Two of the four screws that hold a survey aircraft's wing pass through its hollow front part. Something must carry the wing's pull into each screw's metal sleeve. Datum: top of the fuselage deck at z = 0; y from the screw's upright axis, toward the wing tip; x from the aircraft's origin.

- Screw axis at x = 95.
- Inner skin faces: z = 3.8 and 30.0 at x = 85; 3.4 and 29.3 at x = 104.
- A plywood rib's face stands at y = 8.5, and foam at y = -9.0.
- Sleeve: 7 mm across, with a head 10 mm wide and 1 mm thick whose top is at z = 8.5.
- An M4 screw with a 7 mm head goes in from above, with its key.
- Pull: 90 N along the axis at 6 g, the wing lifting against the sleeve's head.
- -40 to +40 °C, 120 pieces a year.

This block has two sloping, curved faces and a stepped bore, and only 120 are needed a year. Printing in ASA gives that shape directly and stands outdoor heat and cold.

It fills the wing from skin to skin and is bonded to both, and to the rib. At 16.8 mm wide it leaves 0.1 mm for glue at the rib and clears the foam. It is 19 mm long.

The sleeve passes through a 7.2 mm hole and its head rests on a ledge at z = 7.5, with 3.9 mm of plastic beneath. The head bears on π/4 × (10² - 7.2²) = 38 mm², so 90 N gives 2.4 MPa. The screw clamps only the metal sleeve, so the plastic can't creep and loosen it.

Above the ledge a 10.4 mm shaft lets head and key down. The block is printed on its side, so that shaft has a pointed roof and needs no support. The wall beside it is 3.2 mm thick opposite the roof's point, and thins to 1.0 mm at the point itself.

CAD program (build123d, mm):

```python
"""Front screw block."""

import math
from build123d import *

SKIN = 0.5
GLUE = 0.1  # bond line
SLOT_PLAY = 0.2  # round the sleeve's head
HALF_SPAN = 1000
WING_TIP_X = 10
WING_NOSE, WING_AFT = 160, 108  # root chord ahead of and behind the tips
WING_NOSE_CURVE, WING_AFT_CURVE = (2.1, 2.1), (2.35, 2.35)  # powers of the two edges; 2 is an ellipse
WING_THICK, WING_CAMBER = 0.095, 0.038  # upper surface, in chords
WING_BELLY, WING_HEEL = 0.036, 0.62  # lower surface: its depth, and where it turns flat
LAND = 4  # bonding land at a trailing edge
WING_Z, INCIDENCE = 33.5, 2
RIBS = {"Root rib": 55, "Inner rib": 195, "Servo rib": 330, "Linkage rib": 410, "Outer rib": 600, "Tip rib": 783}  # inboard faces
WING_SCREW_X = (95, -50)
WING_SCREW_SEAT = 8.5
LIMITER_D, LIMITER_HEAD = 7, (10, 1)
BLOCK_L, BLOCK_W = 19, 16.8  # screw blocks
DECK = 28


def sin(a):
    return math.sin(math.radians(a))


def cos(a):
    return math.cos(math.radians(a))


CUT = Mode.SUBTRACT


def steps(a, b, count):
    return [a + (b - a) * k / count for k in range(count + 1)]


def foil(u):
    """Half thickness of a NACA four-digit section, at the share u of its chord."""
    return 5 * (0.2969 * math.sqrt(u) - 0.126 * u - 0.3516 * u**2 + 0.2843 * u**3 - 0.1036 * u**4)


def taper(share, powers):
    return (1 - abs(share) ** powers[0]) ** (1 / powers[1])


def wing_edges(y):
    return WING_TIP_X + WING_NOSE * taper(y / HALF_SPAN, WING_NOSE_CURVE), WING_TIP_X - WING_AFT * taper(y / HALF_SPAN, WING_AFT_CURVE)


def hollow(front, heel, edge, shape):
    """The inside of a skin at one station: its nose, the heel where it meets the parting plane, the trailing edge, and its height at any x."""
    nose, chord = front - SKIN, front - edge
    fade = math.tanh(chord / 15) ** 2  # the hollow closes at a tip
    return nose, heel, edge, lambda x: fade * chord * shape(min(max((nose - x) / (nose - heel), 0), 1))


def wing_upper(y):
    front, edge = wing_edges(y)
    return hollow(front, edge + min(LAND, (front - edge) / 10), edge, lambda u: WING_THICK * foil(u) + WING_CAMBER * 4 * u * (1 - u))


def wing_lower(y):
    front, edge = wing_edges(y)
    return hollow(front, front - WING_HEEL * (front - edge), edge, lambda u: WING_BELLY * (1 - u) * math.sqrt(1 - (1 - u) ** 6))


def wing_top(x, y):
    return wing_upper(y)[3](x)


def wing_bottom(x, y):
    return -wing_lower(y)[3](x)


def on_deck(x, z):
    """A point of the wing's section, from the deck."""
    return x * cos(INCIDENCE) - z * sin(INCIDENCE), WING_Z - DECK + x * sin(INCIDENCE) + z * cos(INCIDENCE)


x = WING_SCREW_X[0]

y, ends = RIBS["Root rib"], (x - BLOCK_L / 2, x + BLOCK_L / 2)
with BuildPart() as p:
    with BuildSketch(Plane.XZ) as s:
        with BuildLine():
            top = Spline([on_deck(u, wing_top(u, y) - GLUE) for u in steps(*ends, 4)])
            bottom = Spline([on_deck(u, wing_bottom(u, y) + GLUE / 2) for u in steps(*ends, 4)])
            Line(top @ 0, bottom @ 0)
            Line(top @ 1, bottom @ 1)
        make_face()
        fillet(s.vertices(), 1.5)
    extrude(amount=BLOCK_W / 2, both=True)
    with Locations((x, 0, WING_SCREW_SEAT)):
        Cylinder(LIMITER_D / 2 + GLUE, 40, mode=CUT)
    with BuildSketch(Plane((x, 0, WING_SCREW_SEAT - LIMITER_HEAD[1]))):  # a teardrop, which prints lying
        Circle(r := LIMITER_HEAD[0] / 2 + SLOT_PLAY)
        Rectangle(r, r, rotation=45, align=(Align.MIN, Align.MIN))
    extrude(amount=40, mode=CUT)

result = p.part
```
